A display figure hangs from a single upright post, and this piece joins that post to its floor frame. The frame is two 30 mm square steel tubes lying at right angles and mitred together; the datum is the outer point of their corner on the top face, with y running back along the bisector, so that their inner corner lies at y = 42. The post, a 30 mm square steel tube with a 3 mm wall, is centred at y = 41 with its faces square to y. It brings down 300 N and tips forward with 110 N m. Two M6 floor screws stand in the tubes at x = ±33, y = 54, with heads 10 mm across that bear on the tubes and must stay reachable. Indoors, one a year.

The post's rear wall stands at y = 56, partly over the open angle between the tubes, so something flat has to bridge that gap. I use an 8 mm plate in S235, which welds readily to both tubes. Its outline and holes come from one laser cut, with no tooling for a single piece.

It runs from y = 20 to 71 and is about 102 mm wide over its rounded corners. Its front flanks follow the outer edges of the tubes to about 2 mm. Two 11 mm holes let the screw heads drop through, so they clamp the tubes directly and can be undone after welding. The holes stay 12 mm clear of the post, which leaves room for its weld, and keep at least 7 mm of steel outside them.

Tipping puts about 110 N m / 27 mm = 4.1 kN into the post's rear wall. Even if a 30 mm weld with a 3 mm throat carried that alone, it would see 45 MPa.

The model, in build123d:

```python
"""Post plate. The datum, the outer point (tip) of the tubes' corner on their top face, lies at (0, 215, 30) here."""

import math
from build123d import *

LEFT = 1
RIGHT = -1
SIDES = {LEFT: "left", RIGHT: "right"}
X, Y, Z = Vector(1, 0, 0), Vector(0, 1, 0), Vector(0, 0, 1)
CUT = Mode.SUBTRACT


def rod(d, at, along, length, mode=Mode.ADD):
    with Locations(Plane(at, z_dir=along)):
        Cylinder(d / 2, length, align=(Align.CENTER, Align.CENTER, Align.MIN), mode=mode)


def outline(points):
    """A sketch through corners (u, v), or (u, v, radius)."""
    with BuildSketch() as sketch:
        Polygon(*(p[:2] for p in points), align=None)
        for p in points:
            if len(p) == 3:
                fillet(sketch.vertices().sort_by_distance(p[:2])[0], p[2])
    return sketch.sketch


def both(half):
    """The whole of a symmetric run of points, from its half right of the middle."""
    return [(-p[0], *p[1:]) for p in reversed(half) if p[0]] + list(half)


def prism(sketch, along, limits, mode=Mode.ADD):
    """Extrudes a sketch drawn in (y, z) along X, in (x, z) along Y, or in (x, y) along Z."""
    low, high = sorted(limits) if isinstance(limits, tuple) else (-limits, limits)
    plane = Plane.YZ if along == X else Plane.XZ if along == Y else Plane.XY
    extrude(Pos(along * low) * (plane * sketch), amount=high - low, dir=along, mode=mode)


STAND_TUBE = 30
STAND_TIP = 215
POST_PLATE = 8
FOOT_SCREW = (62, 15)  # along and across a foot, from the tip. Four screws hold the stand to the floor.
PLATE_HOLES = [(s * (FOOT_SCREW[0] - FOOT_SCREW[1]) / math.sqrt(2), STAND_TIP + sum(FOOT_SCREW) / math.sqrt(2)) for s in SIDES]

with BuildPart() as plate:
    prism(outline(both([(20, STAND_TIP + 20, 3), (53, STAND_TIP + 50, 5), (37, STAND_TIP + 71, 5)])), Z, (STAND_TUBE, STAND_TUBE + POST_PLATE))
    for x, y in PLATE_HOLES:
        rod(11, (x, y, STAND_TUBE), Z, POST_PLATE, CUT)

result = plate.part
```
